We need a nose piece for a racing quadcopter that touches a gate before the camera does. Datum: x forward from the craft's middle, y left, z up from the floor, in mm.

It hangs under a 2 mm deck whose underside is at z = 8, on two M3 screws from below at (50.5, ±5). The deck's nose ends at x = 76.3 and is 34 wide, with a 10.5 by 9 window centred on (63, 0). Camera plates above it reach x = 75.6, and the level lens hood x = 72.

The piece also stops the camera at level: the hood's underside is then at z = 20, from x = 63.5 forward. A receiver antenna with a 1.9 mm stem must point out to the right at x = 55, just under the deck, and its lead rises through the deck at (44, 0).

Screw heads are 1.65 high and must stay off the floor. Our printers take rigid plastics only. Yearly need: 200.

Three jobs share one print: bumper, camera stop and antenna channel. It is PETG, printed solid. A soft plastic would swallow more of a blow, but the printers do not take it, so this piece spreads a hit over the deck's edge and does little to damp it.

Its body runs from z = 4.4 to 13.4. A 3.6 mm floor lies under the deck, and the front wall rises past the deck's edge with 0.2 mm of play, so a blow goes into the deck and not only into the two screws. Two rounded horns reach about x = 81, some 9 mm ahead of the level lens. That lead is for level flight. With the nose down by more than about 25° and the camera tilted up to look ahead, the lens hood passes the horns, by 8 mm at 45°. There the camera plates must take the hit, only some 0.4 mm ahead of the hood, and this piece does not shield the lens. So the piece as drawn misses the need to touch the gate first. Its two horns, not the wall between them, must rise to z = 28, outside the deck's outline as now; they then lead the hood by 2 mm at 45° and by more at lesser angles. With the camera near level they may show at the sides of its picture. The screw heads end 2.75 mm above the floor.

A post of 2.4 by 4 mm rises through the deck's window to z = 20, where the hood lands on it. The antenna lies in a groove 2.3 mm wide and deep, which bends back towards the lead's hole and leaves 1.3 mm of floor. The front wall's outer top edge is rounded by 0.8 mm.

CAD program (build123d, mm):

```python
"""Nose bumper."""

import math
from build123d import *

ARM_Z = 4
ARM_T = 4
ARM_TOP = ARM_Z + ARM_T
PRINT_PLAY = 0.2
M3_PRINTED = 3 + 2 * PRINT_PLAY
AERIAL_STEM = 1.9
DECK_HALF = [(69, 0, 14), (73.3, 10, 0.9), (76.3, 10, 0.9), (76.3, 13.7, 0.9), (74, 13.7, 0.9), (74, 17, 1), (38, 17, 6), (32, 20.3, 4.5), (26, 17, 6),
             (7, 17, 6), (1, 20.3, 4.5), (-5.5, 17.5, 4), (-13, 22, 4), (-19, 17, 4), (-19, 8, 8), (-21, 0, 8)]
BUMPER_SCREW = (50.5, 5)
PIVOT_Z = 28
HOOD_H = 16
BUMPER_HALF = [(72.5, 0, 7), (79.6, 7, 0), (79.2, 9, 3), (81.8, 15, 5), (77, 19.8, 4), (72.3, 18.8, 0), (72.3, 14.5, 1), (52, 14.5, 2), (46.8, 8, 3)]
BUMPER_Z = 4.4
BUMPER_TOP = 13.4
AERIAL_X, AERIAL_GROOVE, AERIAL_BEND = 55, AERIAL_STEM + 2 * PRINT_PLAY, 5
CAMERA_REST = (66.8, 2.4, 4)  # its middle, length and width; the level camera lies on it


def both_sides(half):
    return half + [(x, -y, r) for x, y, r in reversed(half) if y]


def pair(point):
    return [(point[0], -point[1]), point]


def outline(corners):
    """A face from corners (x, y, radius). Two radii that want more than their edge's length share it."""
    points, count = [Vector(x, y) for x, y, _ in corners], len(corners)
    ways = [((points[k - 1] - p).normalized(), (points[(k + 1) % count] - p).normalized()) for k, p in enumerate(points)]
    halves = [math.radians(a.get_angle(b)) / 2 for a, b in ways]
    wants = [c[2] / math.tan(h) for c, h in zip(corners, halves)]
    shares = [min(1, (points[k] - points[k - 1]).length / max(wants[k] + wants[k - 1], 1e-9)) for k in range(count)]
    cuts = [w * min(shares[k], shares[(k + 1) % count]) for k, w in enumerate(wants)]
    edges = []
    for k, (p, (a, b), h, cut) in enumerate(zip(points, ways, halves, cuts)):
        last = points[k - 1] + ways[k - 1][1] * cuts[k - 1]
        if (p + a * cut - last).length > 1e-6:
            edges.append(Edge.make_line(last, p + a * cut))
        if cut > 1e-6:
            edges.append(Edge.make_three_point_arc(p + a * cut, p + (a + b).normalized() * cut * (1 - math.sin(h)) / math.cos(h), p + b * cut))
    face = Face(Wire(edges))
    return face if face.normal_at().Z > 0 else -face


def grown(face, by):
    wider = Face(face.outer_wire().offset_2d(by))
    return wider if wider.normal_at().Z > 0 else -wider


with BuildPart() as part:
    with BuildSketch(Plane.XY.offset(BUMPER_Z)):
        add(outline(both_sides(BUMPER_HALF)))
    extrude(amount=BUMPER_TOP - BUMPER_Z)
    fillet(part.edges().group_by(Axis.Z)[-1], 0.8)
    with BuildSketch(Plane.XY.offset(ARM_TOP)):
        add(grown(outline(both_sides(DECK_HALF)), PRINT_PLAY))
    extrude(amount=BUMPER_TOP, mode=Mode.SUBTRACT)
    with BuildSketch(Plane.XY.offset(ARM_TOP)):  # way for the front antenna
        w = AERIAL_GROOVE / 2
        add(outline([(AERIAL_X + w, -16, 0), (AERIAL_X + w, w, AERIAL_BEND + w), (45, w, 0), (45, -w, 0), (AERIAL_X - w, -w, AERIAL_BEND - w), (AERIAL_X - w, -16, 0)]))
    extrude(amount=-AERIAL_GROOVE, mode=Mode.SUBTRACT)
    with BuildSketch(Plane.XY.offset(ARM_TOP)):
        with Locations((CAMERA_REST[0], 0)):
            RectangleRounded(*CAMERA_REST[1:], 0.8)
    extrude(amount=PIVOT_Z - HOOD_H / 2 - ARM_TOP)
    with Locations(*pair(BUMPER_SCREW)):
        Hole(M3_PRINTED / 2)

result = part.part
```
